Two of these hold the twelve free rollers of an omnidirectional wheel, one on each face. With the wheel's centre as datum and z along its axis, the first roller's axle passes through (108, 0, 0) in the direction (0, 1, 1); the others follow every 30°. Each axle is 114 mm long, square at its ends, and has an M5 thread in each. The hub offers a face at z = 49 with a 78 mm pilot and six M4 threads on an 88 mm circle. The rollers touch the floor at a radius of 127 mm, and nothing else may. A wheel carries about 570 N and passes up to 60 N m, and a roller takes all of it once a turn. Floors are swept and sometimes damp. Make 120 a year.

Each axle needs a seat square to it, at 45° to the wheel. Twelve bent tabs on one flat ring give that without slanted seats milled into the hub. The sheet is stainless steel 304, 3.04 mm, laser cut, bent and tumbled. It needs no coating on damp floors.

A roller rolls freely across its axle, so the drive force runs along it: 60 N m / 0.127 m / cos 45° = 668 N, or 334 N on each of the two tabs. That bends the tab at its root: 334 N x 14.5 mm / (28 x 3.04² / 6) = 112 MPa. The tooth behind the bend is stressed more. Between the relief and its slanted edge it is 24.4 mm wide, and 236 N of the 334 N act square to the ring, 30.4 mm from there: 236 N x 30.4 mm / (24.4 x 3.04² / 6) = 191 MPa. 304 yields at about 205 MPa, so the margin is thin, but it holds: a roller under 570 N slips before it takes 668 N, which would need a friction of 1.17. The load returns every turn, so the relief beside each bend ends in a full round of 3 mm radius instead of a sharp slot.

The tabs' ends are rounded to 9 mm about the M5 hole and stay within a radius of 125 mm, 2 mm clear of the floor. The 78.3 mm bore centres the plate on the hub. Turned over, the same plate fits the other face.

The model, in build123d:

```python
"""Right wheel plate. Twelve teeth, each ending in a tab that stands square to its roller's axle."""

import math
from build123d import *

X = Vector(1, 0, 0)
CUT = Mode.SUBTRACT
CLEAR = {2: 2.4, 2.5: 2.9, 3: 3.4, 4: 4.5, 5: 5.5, 6: 6.6, 8: 9}


def polar(r, angle, z=0):
    return Vector(r * math.cos(math.radians(angle)), r * math.sin(math.radians(angle)), z)


def ring(circle, count, z, start=0):
    return [polar(circle / 2, start + 360 * k / count, z) for k in range(count)]


PLATE = 3.04
BEND_R = 4
WHEEL_R = 127
ROLLERS = 12
ROLLER_ANGLE = 45
ROLLER_R = 19
ROLLER_ORBIT = WHEEL_R - ROLLER_R
AXLE_LEN = 114
PLATE_GAP, TOOTH_ROOT, TOOTH_TOP, TAB_R, RELIEF = 98, 90, 118, 9, 4
RELIEF_R = 3  # the round end of each tab's bend relief
HUB_PILOT = 78
HUB_CIRCLE = 88


def punch(plane, spots, d, depth):
    """Round holes from a plane, along its normal."""
    with BuildSketch(plane) as sketch:
        with Locations(*spots):
            Circle(d / 2)
    extrude(sketch.sketch, depth, mode=CUT)


def prism(plane, spots, depth, mode=Mode.ADD):
    with BuildSketch(plane) as sketch:
        Polygon(*spots, align=None)
    extrude(sketch.sketch, depth, dir=plane.z_dir, mode=mode)


def front(y):
    """A plane at y whose own axes are x and z; its normal is -y."""
    return Plane.XZ.offset(-y)


face, slant = PLATE_GAP / 2, math.radians(ROLLER_ANGLE)
fold = (AXLE_LEN / 2 - face * math.cos(slant)) / math.sin(slant)
back = BEND_R * math.tan(slant / 2)
eye = (AXLE_LEN / 2 * math.sin(slant) - fold) / math.cos(slant) - back
start = fold - back
hinge = Axis((0, start, face - BEND_R), -X)
root = Vector(TOOTH_ROOT - RELIEF_R, start - RELIEF + RELIEF_R)
tooth = [(TOOTH_TOP, start - RELIEF), (TOOTH_TOP, start), (TOOTH_ROOT, start), root + X * RELIEF_R, root - X * RELIEF_R]
with BuildPart() as tab:
    with BuildSketch(front(start)):
        with Locations((TOOTH_ROOT, face)):
            Rectangle(TOOTH_TOP - TOOTH_ROOT, PLATE, align=Align.MIN)
    revolve(axis=hinge, revolution_arc=ROLLER_ANGLE)
    with BuildSketch(Plane(Pos(0, start, face - BEND_R) * Rot(-ROLLER_ANGLE, 0, 0) * Pos(0, 0, BEND_R))):
        centre = Vector(ROLLER_ORBIT, eye)
        with BuildLine():
            tip = CenterArc(centre, TAB_R, 5, 125)
            Polyline(tip @ 1, (TOOTH_ROOT, 8), (TOOTH_ROOT, 0), (TOOTH_TOP, 0), tip @ 0)
        make_face()
        with Locations(centre):
            Circle(CLEAR[5] / 2, mode=CUT)
    extrude(amount=PLATE)
with BuildPart() as plate:
    prism(Plane.XY.offset(face), [Vector(*p).rotate(Axis.Z, 360 * k / ROLLERS) for k in range(ROLLERS) for p in tooth], PLATE)
    punch(Plane.XY.offset(face), [root.rotate(Axis.Z, 360 * k / ROLLERS) for k in range(ROLLERS)], 2 * RELIEF_R, PLATE)
    with PolarLocations(0, ROLLERS):
        add(tab.part)
    punch(Plane.XY.offset(face), [(0, 0)], HUB_PILOT + 0.3, PLATE)
    punch(Plane.XY.offset(face), ring(HUB_CIRCLE, 6, 0), CLEAR[4], PLATE)

result = plate.part
```
